A 23 kg electrical cabinet door, 2.1 m wide, should hang by itself while someone does up its screws, and lift off once they are out. Two of these parts, fixed to the door's inner face, each drop into a slot 7.35 mm wide and 43 mm high in the cabinet's 1.9 mm front sheet and rest on the slot's lower edge; the door stands 4.5 mm off the sheet on its free seal and 3 mm when screwed up. The machine needs 120 a year.

The slot is narrow and tall, which suits a flat hook standing on edge. It is laser-cut from 6.35 mm S235, 0.5 mm clear of the slot on each side, and welded to the door.

The arm is 30 mm high and the barb hangs 10 mm below it. Lifted by 11 mm, the hook's top is at 41 mm, still inside the 43 mm slot, and the barb comes free.

On the free seal, the sheet's rear face lies 4.5 + 1.9 = 6.4 mm from the door. The throat is 8 mm wide at the top, so the door hangs loosely before its screws draw it in, and 10 mm at the barb's tip, to find the sheet easily. Each hook carries 113 N about 5 mm from the door, which is under 1 MPa at its root.

The part in build123d (millimetres):

```python
"""Door hook."""

from functools import cache
from build123d import *

WALL = 6.35
HOOK_H = 30
HOOK_BARB = 10
HOOK_THROAT = 9


@cache
def make_door_hook():
    """Welded on edge to the door; the origin is on the door's inner face, level with the edge that it hangs on, y up."""
    tip = HOOK_THROAT + 14
    with BuildPart() as hook:
        with BuildSketch():
            Polygon((0, 0), (HOOK_THROAT - 1, 0), (HOOK_THROAT + 1, -HOOK_BARB), (tip - 4, -HOOK_BARB), (tip, 0), (tip, HOOK_H - 8), (tip - 8, HOOK_H), (0, HOOK_H), align=None)
        extrude(amount=WALL / 2, both=True)
    return hook.part


result = make_door_hook()
```
